Two of these stand on a circuit board, one per end (the second turned half round), and hold terminals and plug contacts for soldering and use. Datum: board centre and top face, mm.
- Board 1.6 thick; locating holes of 2 diameter at x 11 and 40, y 0.
- Six terminal bars, y 0 and ±5.2: legs 1 thick and up to 2.6 wide at x 24.5 and 33.6; tongues, undersides z 24.1 and 8.6, run outward to x 31.9 and 41. Inner bend radius 0.8; tips 4 wide over the last 1.
- Clamp cages 4.4 x 4.2, centred at x 28.5 and 37.6, sink to z 18.5 and 3.
- Wires up to 2.4 wide pass under the tips.
- Contacts: bases 4.4 (x) by 4.2, undersides z 1.1, at x 11.8 and 17.9, y ±5, and at (16.3, 0). Tails 1.2 wide go down 3.45 inward from the first pair, outward from the rest.
- Housing shaft: x 23.7 to 32.2, 15.4 wide.
- Housing pockets, one per terminal, open downward at z 18.1 and 2.6: 4.55 wide, x 23.85 to 32.05 and 32.95 to 41.15.
- Screwdriver push: 60 N per terminal, kept off the solder.
- 200,000 yearly.

All the seats face up and the hollows face down, so this is a straight pull with no slides, moulded in PA6 V0.

Two 1.8 mm dowels locate it on the board. A low bed holds five contact cradles with openings for the tails. Next comes a pedestal from x 23.8 to 32.1 that carries the upper row and fits the shaft, and then the lower row of seats.

Each bar rests on a saddle at its bend and on two posts under its wide tip. The saddle's edge is rounded to 0.5 mm so that it lies inside the bar's 0.8 mm radius. Half of a 60 N push lands on the posts, each bearing over about 0.6 x 1 mm: 25 MPa. The posts stand 2.8 mm apart, which leaves the wire's path open. Between posts and saddle, a floor stops the open cage.

Both rows are hollowed from below, leaving 0.8 mm side walls, to avoid sinks.

The part in FreeCAD (millimetres):

```python
"""Carrier. Beds the bars, cages and plug contacts of one end and stands on the board

x and y count from the board's centre; the board's top face is at z 7.6, not 0.
"""

import math

import FreeCAD as App
import Part
from FreeCAD import Vector

DRAFT = 0.5
WALL = 1.0
PLAY = 0.1
TIER_IN, TIER_UP = 9.1, 15.5
TIERS = [(0, 0), (-TIER_IN, TIER_UP)]  # the upper terminals repeat the lower ones
ROOM_Z = 10.2
PITCH, SCREW_X, WIRE_Z, TRAVEL = 5.2, 37.6, 13.2, 3
ROWS, TOWER_X = (-PITCH, 0, PITCH), SCREW_X - TIER_IN
BAR_T = 1
BAR_W = 2.6
BAR_R = 0.8
BAR_TIP = 3.4
BAR_LEG = -4
BAR_TOP = TRAVEL + BAR_T
CAGE_L = 4.4
CAGE_W = 4.2
CAGE_FLOOR = 2.6
SEAT_BACK, SEAT_Z, GROOVE_W, SADDLE_R = BAR_LEG - BAR_T / 2, ROOM_Z - PLAY - WIRE_Z, BAR_W + 0.2, 0.5
POCKET_L = CAGE_L + 0.5
PEDESTAL_X = (TOWER_X + SEAT_BACK - 0.2, TOWER_X + BAR_TIP + 0.2)
TERMINALS = [(s, SCREW_X + dx, y, WIRE_Z + dz) for dx, dz in TIERS for y in ROWS for s in (1, -1)]  # 1 to 12
CONTACT_INNER, CONTACT_OUTER, CONTACT_MIDDLE, CONTACT_Y = 11.8, 17.9, 16.3, 5
SOCKETS = [(s * x, y, s * way) for x, way in ((CONTACT_INNER, -1), (CONTACT_OUTER, 1)) for y in (-CONTACT_Y, CONTACT_Y)
           for s in (1, -1)] + [(CONTACT_MIDDLE, 0, 1)]
CONTACT_T = 0.5
CONTACT_R = 1
CONTACT_UP = 1.1
LEAF_ROOT = 4.4
TAIL_W = 1.2
LEAF = [(1.85, CONTACT_T / 2), (1.85, 2.3), (0.25, 7.5), (0.9, 8.95)]  # middle line: base, knee, throat, tip
TAIL_X = LEAF_ROOT / 2 + CONTACT_R + CONTACT_T / 2
BOARD_W = 15.2
BOARD_T = 1.6
BOARD_Z = 6
BOARD_TOP = BOARD_Z + BOARD_T
CARRIER_X, CARRIER_W, CARRIER_WALL, CRADLE_DEEP, DOWEL_X, DOWEL_D = 8.8, 15.3, 0.8, 0.7, (11, 40), 1.8


def block(x0, x1, width, z0, z1, y=0):
    """A drafted block or pocket that narrows from z0 toward z1."""
    height, half = abs(z1 - z0), width / 2
    inset = height * math.tan(math.radians(DRAFT))
    # the wedge narrows along y, so it is turned up or down
    wedge = Part.makeWedge(x0, 0, -half, -half + inset, x0 + inset, x1, height, half, half - inset, x1 - inset)
    wedge.rotate(Vector(0, 0, 0), Vector(1, 0, 0), 90 if z1 > z0 else -90)
    wedge.translate(Vector(0, y, z0))
    return wedge


def carrier_hollows():
    """Under both rows of cages, open below"""
    return [
        block(SCREW_X + dx - POCKET_L / 2, front, BOARD_W - 2 * CARRIER_WALL, BOARD_TOP, WIRE_Z + SEAT_Z + dz - CARRIER_WALL)
        for (dx, dz), front in zip(TIERS, (DOWEL_X[1] - WALL, PEDESTAL_X[1] - CARRIER_WALL))
    ]


def terminal_places():
    """Terminals 1 to 12: on the screw's axis at the open cage's floor, x toward the wire entry."""
    return [App.Placement(Vector(s * x, y, z), App.Rotation(Vector(0, 0, 1), 90 - 90 * s)) for s, x, y, z in TERMINALS]


def contact_places():
    """The plug contacts: under the middle of the base, x toward the tail."""
    return [App.Placement(Vector(x, y, BOARD_TOP + CONTACT_UP), App.Rotation(Vector(0, 0, 1), 90 - 90 * way))
            for x, y, way in SOCKETS]


plinth = WIRE_Z + SEAT_Z

# a floor under the cage, a saddle under the bar's bend, two posts under its head
seat = block(SEAT_BACK, BAR_TIP, CAGE_W, SEAT_Z, BAR_TOP)
seat = seat.cut(block(-CAGE_L / 2 - 0.2, CAGE_L / 2 + 0.2, PITCH, BAR_TOP, -CAGE_FLOOR))
seat = seat.cut(block(0, BAR_TIP + 1, PITCH, BAR_TOP, TRAVEL))
seat = seat.cut(block(0, BAR_TIP + 1, GROOVE_W, BAR_TOP, 0))
seat = seat.cut(block(SEAT_BACK - 1, 0, GROOVE_W, BAR_TOP, TRAVEL))
seat = seat.removeSplitter()

# a plug contact lies here, its tail through the opening
cradle_l, cradle_w = LEAF_ROOT + 2 * PLAY, 2 * LEAF[0][0] + CONTACT_T + PLAY
cradle = Part.makeBox(cradle_l, cradle_w, 4, Vector(-cradle_l / 2, -cradle_w / 2, 0))
cradle = cradle.makeFillet(CONTACT_R + CONTACT_T, [e for e in cradle.Edges if e.BoundBox.XLength > 1])
cradle = cradle.fuse(block(LEAF_ROOT / 2 - PLAY, TAIL_X + 1.2, TAIL_W + 1.2, CRADLE_DEEP, -CONTACT_UP))

carrier = block(CARRIER_X, TOWER_X, CARRIER_W, BOARD_TOP, BOARD_TOP + CONTACT_UP + CRADLE_DEEP)
carrier = carrier.multiFuse([
    block(TOWER_X, SCREW_X + BAR_TIP + PLAY, BOARD_W, BOARD_TOP, plinth),
    block(*PEDESTAL_X, BOARD_W, BOARD_TOP, plinth + TIER_UP),
]).removeSplitter()
carrier = carrier.multiFuse([seat.transformed(p.toMatrix()) for p in terminal_places()[::2]]).removeSplitter()

for s, x, y, z in TERMINALS[::2]:  # grooves for the legs; the saddle is rounded to lie inside the bar's bend
    saddle = x + BAR_LEG + BAR_T / 2 + BAR_R - SADDLE_R
    carrier = carrier.cut(block(x + SEAT_BACK - 0.5, saddle, GROOVE_W, z + BAR_TOP, BOARD_TOP, y)).removeSplitter()
    bend = Vector(saddle, y, z + TRAVEL)
    carrier = carrier.makeFillet(SADDLE_R, [e for e in carrier.Edges if (e.CenterOfMass - bend).Length < 0.1])

carrier = carrier.cut(carrier_hollows())
carrier = carrier.cut([cradle.transformed(p.toMatrix()) for p in contact_places()[::2]])
carrier = carrier.multiFuse([Part.makeCylinder(DOWEL_D / 2, BOARD_T, Vector(x, 0, BOARD_Z)) for x in DOWEL_X])
carrier = carrier.removeSplitter()
carrier = carrier.makeChamfer(0.3, [e for e in carrier.Edges if e.BoundBox.ZMax < BOARD_Z + 0.1])

result = carrier
Part.show(result)
```
